Inside each arm joint of a robot, one countershaft takes torque from a bevel wheel and passes it to a spur gear. Six a year; slow, reversing, greased.

Positions along the shaft, in mm from its middle:

- Plain bushes, 8 bore with 0.3 chamfers, from 39.5 to 47.5 at both ends; flanges face inward. Up to 2 kN on one.
- Spur gear: 34 teeth, module 1.25, 20°, shifted in by 0.4 module, from −31 to −16. Its axis is 29.375 away.
- Bevel wheel: 12 bore, from −6 to +9, pushed on from the positive end. It thrusts toward the negative end and is fixed by a 3.5 spring pin at −2.
- A motor shaft's end stops 6.9 from this shaft's axis, at +19.
- Torque: 18 N m.

The centre distance leaves 13 teeth for the pinion. So few would be undercut, so they are shifted out by 0.4 module. A loose 13-tooth pinion would have little metal round a bore, so the teeth are cut on the shaft. They are 16 mm wide and cover the 15 mm gear.

The steel is 16MnCr5, case-hardened for the flanks and journals, with a tough core. Journals and wheel seat are ground afterwards.

The wheel's seat is 11.98 mm, which passes the motor shaft with 0.9 mm to spare. The wheel thrusts against a 13 mm collar. At the cross hole 18 N m gives about 70 MPa in shear. The tooth forces also bend the shaft there, by about 40 N m; the hole leaves a section modulus of 85 mm³, so that is about 470 MPa, reversing as the shaft turns. This is the weakest section. It stays under the core's yield point of about 600 MPa, but the hole's edge nearly doubles the stress, to about 900 MPa, and case-hardened steel bears only some 600 MPa reversing without end: as drawn, the shaft would crack there in time. The brief sets the wheel's bore and the pin's size and place, so no shape of this shaft cures that. The lead engineer must choose before the shaft is made; the proposal is to give up the pin, leave out the hole and bond the wheel to its seat with retaining compound. Over 12 mm diameter and 15 mm length 18 N m loads the bond to about 5 MPa, of some 25 that such a compound holds, and the full section then sees about 240 MPa in bending.

The journals are 7.96 mm. With 2 kN acting 4 mm out from the shoulder they see about 160 MPa in bending. The shoulders leave 0.1 mm of end play at each flange. The journals' fillets are 0.2 mm, to stay clear of the bushes' 0.3 mm chamfers: at 0.5 mm, like the shaft's other fillets, they would touch the chamfers at least 0.03 mm before the shoulders seat, and the wheel's thrust would wedge one into its bore. The sharper corner raises the stress about 2.4 times, to some 400 MPa, still below the 600 MPa that the case-hardened steel bears.

CAD program (CadQuery, mm):

```python
"""Input shaft."""

import math
import cadquery as cq

lead_in = 0.5
c = 0.3
running = 0.04  # off the shaft
end_play = 0.1
link_w = 100
link_wall = 2
inside_w = link_w - 2 * link_wall
backlash, shift = 0.08, 0.4  # spur pinions are shifted out by this many modules
counter_module = 1.25
input_teeth = 13
cartridge_w = inside_w - 1
side_t = 5.5
side_y = cartridge_w / 2 - side_t
small_bush = (10, 14, 16)
bush_flange_t = 2.5
liner_wall = 1
shaft_shoulder, shoulder_r = side_y - bush_flange_t - end_play, 0.5
journal_fillet = 0.2  # stays clear of the bushes' 0.3 chamfers
input_d, input_collar_d, input_pinion = 12, 13, (-31.5, -15.5)
bevel_hub_y = -6
bevel_pin = 3.5
bevel_pin_y = -2


def polar(r, angle):
    return r * math.cos(math.radians(angle)), r * math.sin(math.radians(angle))


def gap_flank(module, teeth, play, addendum, shifted=0):
    """Radius and half angle (degrees) of a gap between 20 degree involute teeth, from the root to the tip."""
    pressure, pitch_r = math.radians(20), module * teeth / 2
    base_r, root_r = pitch_r * math.cos(pressure), pitch_r - (1.25 - shifted) * module
    gap = (math.pi / 2 - 2 * shifted * math.tan(pressure)) * module + play

    def half_gap(r):
        roll = math.acos(min(base_r / r, 1))
        return math.degrees(gap / (2 * pitch_r) + math.tan(roll) - roll - math.tan(pressure) + pressure)

    start, end = max(base_r, root_r + 0.2 * module), pitch_r + (addendum + shifted) * module
    return [(r, half_gap(r)) for r in (root_r, start, (start + end) / 2, end)]


def spur_gear(module, teeth, start, face):
    """A spur gear from height start, with a tooth on +x."""
    flank, pitch = gap_flank(module, teeth, backlash, 1, shift), 360 / teeth
    sides = [[[polar(r, (k + 0.5) * pitch + side * half) for r, half in flank] for side in (-1, 1)] for k in range(teeth)]
    section = cq.Workplane("XY", origin=(0, 0, start)).moveTo(*sides[-1][1][-1])
    for falling, rising in sides:
        section = (
            section.lineTo(*falling[3])
            .threePointArc(falling[2], falling[1])
            .lineTo(*falling[0])
            .lineTo(*rising[0])
            .lineTo(*rising[1])
            .threePointArc(rising[2], rising[3])
        )
    return section.close().extrude(face)


journal_r = (small_bush[0] - 2 * liner_wall - running) / 2
shaft_end = cartridge_w / 2
input_r, collar_r = input_d / 2, input_collar_d / 2
input_seat_r = (input_d - running / 2) / 2
core = collar_r + shoulder_r  # just below the roots of the teeth
start, end = input_pinion
bend = 1 - math.sqrt(0.5)  # from a corner to the middle of its fillet, per radius
journal_bend, shoulder_bend = bend * journal_fillet, bend * shoulder_r

shaft = (
    cq.Workplane("XZ")
    .moveTo(0, -shaft_end)
    .lineTo(journal_r - lead_in, -shaft_end)
    .lineTo(journal_r, -shaft_end + lead_in)
    .lineTo(journal_r, -shaft_shoulder - journal_fillet)
    .threePointArc(
        (journal_r + journal_bend, -shaft_shoulder - journal_bend),
        (journal_r + journal_fillet, -shaft_shoulder),
    )
    .lineTo(input_r, -shaft_shoulder)
    .lineTo(input_r, start - shoulder_r)
    .threePointArc((input_r + shoulder_bend, start - shoulder_bend), (input_r + shoulder_r, start))
    .lineTo(core, start)
    .lineTo(core, end)
    .threePointArc((collar_r + shoulder_bend, end + shoulder_bend), (collar_r, end + shoulder_r))
    .lineTo(collar_r, bevel_hub_y)
    .lineTo(input_seat_r, bevel_hub_y)
    .lineTo(input_seat_r, shaft_shoulder - c)
    .lineTo(input_seat_r - c, shaft_shoulder)
    .lineTo(journal_r + journal_fillet, shaft_shoulder)
    .threePointArc(
        (journal_r + journal_bend, shaft_shoulder + journal_bend),
        (journal_r, shaft_shoulder + journal_fillet),
    )
    .lineTo(journal_r, shaft_end - lead_in)
    .lineTo(journal_r - lead_in, shaft_end)
    .lineTo(0, shaft_end)
    .close()
    .revolve(360, (0, 0, 0), (0, 1, 0))
)

# A spring pin's hole through the shaft
pin_hole = cq.Workplane("YZ", origin=(0, 0, bevel_pin_y)).circle(bevel_pin / 2).extrude(input_d, both=True)

result = shaft.union(spur_gear(counter_module, input_teeth, start, end - start)).cut(pin_hole)
```
